A 5 kg sheet-metal hood needs a stiffener inside each side edge, which also takes a 90 N gas strut. Points are (y, z): y back from the hood's front, z up from its lower edge.

- Hood inside: upright at y 1.5 to z 26, leaning back 12°, then a 38.5 mm radius into the top at z 369.5. A lip at the bottom reaches z 1.5; a rear fold starts at y 437.
- Hinge axis (440, 373.5).
- Strut: 6 mm pin in your part at (135, 343), wall pin at (377, 331). The strut's centre plane is 9.7 mm inboard of your part's inner face, its tube 15 mm thick.
- Shut, the hood rests through your part on a 10 mm rubber buffer at y 112, top at z 317, with about 8 N.
- A fixed ledge starts at y 100, from z 254 to 314.
- The right side also carries a 10 mm disc magnet at (95, 343), on the outer face.

Solvent vapour is present. Two a hood, 400 a year.

The rib stiffens the hood's edge and brings the strut's force into it. I laser-cut it flat from 3.04 mm DC01 steel, weld it to the hood along its outer edge and powder-coat both together. It is the same on both sides.

Most of it is a band 25 mm deep that follows the hood's inside. In front of the ledge it still leaves 11 mm. The strut's lever about the hinge cannot exceed the 76 mm from hinge to wall pin, so its moment is at most 90 x 76 = 6,800 N mm. The band alone has 3.04 x 25² / 6 = 317 mm³, which gives 22 MPa.

Under the nose the band widens to a gusset. It surrounds the 6.2 mm pin hole with at least 14 mm of steel and gives the magnet a flat seat. Its lower edge is level at z 317, from y 89 to 130, and lands on the buffer.

The strut pushes 11.2 mm to one side of the sheet's middle, and 90 x 11.2 = 1,010 N mm tries to tilt the pin. At 3.04 mm the sheet resists this eight times as stiffly as at 1.52 mm. The ends stop about 3 mm short of the hood's folds.

CAD program (OpenSCAD, mm):

```openscad
// Hood rib. Heights here count from the bench: the hood's lower edge, z 0 in the brief, lies at SILL.

$fn = 96;

H = 600;
T = 1.52;
HEAVY = 3.04;
CREASE = 255; // the front stands upright, leans back, and rounds into the top
LEAN = 12;
NOSE = 40;
SILL = 229;
RIB_DEEP = 25;
HOOD_AXIS = [440, H + 2.5];
STRUT_HOOD = [135, 572];
PIN_D = 6;
LEDGE_TOP = 543;

inset = T + RIB_DEEP;
low = SILL + 5;
end = HOOD_AXIS[0] - 6;
heel = LEDGE_TOP + 3;

function front(z, inset = 0) =
    max(inset, (z - CREASE) * tan(LEAN) + inset / cos(LEAN));

// Points of an arc about c, from angle a to angle b.
function arc(c, r, a, b) =
    let (n = ceil($fn * (b - a) / 360))
    [for (i = [0:n]) c + r * [cos(a + (b - a) * i / n), sin(a + (b - a) * i / n)]];

// The cabinet's side view (y, z) from the rear of the top down the front, inset from its outer face.
function skin(inset, low, end) = concat(
    [[end, H - inset]],
    arc([front(H - NOSE, NOSE), H - NOSE], NOSE - inset, 90, 180 - LEAN),
    arc([2 * T, CREASE - 2 * T * tan(LEAN / 2)], 2 * T - inset, 180 - LEAN, 180),
    [[front(low, inset), low]]
);

// A face bounded by the cabinet's front and top, and by the points of rest.
module side_view(inset, low, end, rest) {
    polygon(concat(skin(inset, low, end), rest));
}

rotate([90, 0, 90])
    linear_extrude(HEAVY, center = true)
        difference() {
            side_view(T, low, end, [
                [inset, low],
                [inset, CREASE],
                [front(heel, inset), heel],
                [130, heel],
                [165, H - inset],
                [end, H - inset]
            ]);
            translate(STRUT_HOOD)
                circle(PIN_D / 2 + 0.1);
        }
```
